Axial fans sit behind the end walls of a container. Each is drawn out through a wall opening that a removable hatch closes. Design the part in that opening which holds the hatch. Sizes are from the opening's centre.

- **Opening:** 890 x 850 mm, framed in welded mild steel.
- **Hatch:** a 3 mm plate that must lie flush with the outer skin. Its M8 x 16 screws are at x ±415, y ±125.5 and ±376.5, and at y ±398, x 0 and ±340. Nobody can reach behind to hold a nut.
- **Must pass through:** the hatch's lining, 787 mm wide and 711 high, centred 8 mm low; and the fan, 760 mm wide, its top 358.5 mm above centre.
- **Load:** a gust on the hatch's open flap, 360 N upward, 0.36 m in front of the wall.
- **Environment:** outdoors.
- **Quantity:** 160 a year.

A flat ring, laser cut from 8 mm S235 plate, fills the opening and is welded to its frame. Its face lies 3 mm behind the skin, so the hatch plate comes flush.

The ring measures 886 x 846 mm, 2 mm less than the opening on every side, with 8 mm cut off each corner. At the full 890 x 850 mm it would have no play and jam in any frame that welding has pulled in, and square corners would meet the frame's corner welds. The weld runs along the ring's back, where it bridges the 2 mm gap and stays clear of the hatch plate.

The 14 holes are drilled and tapped M8 in the ring itself. In 8 mm each screw gets a full diameter of thread, and no nut is needed behind. The gust tips the hatch about its top row with 360 x 0.36 = 130 N m. The three bottom screws share 130 / 0.796 = 163 N, which is little for M8.

The window, inside a band 42 mm wide, leaves 802 x 762 mm free. The hatch's lining passes with 7.5 mm at each side, the fan with 21 mm at each side and 22.5 mm above.

Cut in one piece, the ring has no corner joints to pull the seat out of flat. It is painted after welding, with the threads masked.

The part in build123d (millimetres):

```python
"""End hatch seat."""

from build123d import *

WIDTH = 2100
PLATE = 3
FITTING_Y = 130
BAY_Y = WIDTH / 2 - FITTING_Y
SILL_TOP = 165
END_TUBE = 60
END_BAY_W = BAY_Y - END_TUBE / 2
END_HATCH_TOP = 1015
SEAT_T, SEAT_W = 8, 42
SEAT_PLAY, SEAT_CLIP = 2, 8  # on every side, for the welded frame's scatter; off each corner, for the frame's welds
HATCH_W, HATCH_H = END_BAY_W, END_HATCH_TOP - SILL_TOP  # the opening
SIDE_SCREWS, TOP_SCREWS = (415, 251), (340, 398)
LOW = (Align.CENTER, Align.CENTER, Align.MIN)
CUT = Mode.SUBTRACT
MIDDLE = [(0, 0)]


def row(count, pitch):
    return [pitch * (k - (count - 1) / 2) for k in range(count)]


def block(w, h, z0, z1, at=MIDDLE, mode=Mode.ADD, r=0):
    """Rectangular pads or pockets from z0 up to z1."""
    with BuildSketch(Plane.XY.offset(z0)) as outline:
        with Locations(*at):
            RectangleRounded(w, h, r) if r else Rectangle(w, h)
    extrude(outline.sketch, z1 - z0, dir=(0, 0, 1), mode=mode)


def boss(d, z0, z1, at=MIDDLE, mode=Mode.ADD):
    with Locations(*[(x, y, z0) for x, y in at]):
        Cylinder(d / 2, z1 - z0, align=LOW, mode=mode)


def drill(d, z0, z1, at=MIDDLE):
    boss(d, z0, z1, at, CUT)


def ring(w, h, band, z0, z1, clip):
    """Its outer corners are clipped."""
    with BuildPart() as p:
        block(w, h, z0, z1)
        chamfer(p.edges().filter_by(Axis.Z), clip)
        block(w - 2 * band, h - 2 * band, z0, z1, mode=CUT, r=3)
    return p.part


def hatch_screws():
    (x, pitch_y), (pitch_x, y) = SIDE_SCREWS, TOP_SCREWS
    return [(s * x, v) for s in (-1, 1) for v in row(4, pitch_y)] + [(u, s * y) for s in (-1, 1) for u in row(3, pitch_x)]


with BuildPart() as p:
    add(ring(HATCH_W - 2 * SEAT_PLAY, HATCH_H - 2 * SEAT_PLAY, SEAT_W, -PLATE - SEAT_T, -PLATE, SEAT_CLIP))
    drill(8, -PLATE - SEAT_T, 0, hatch_screws())

result = p.part
```
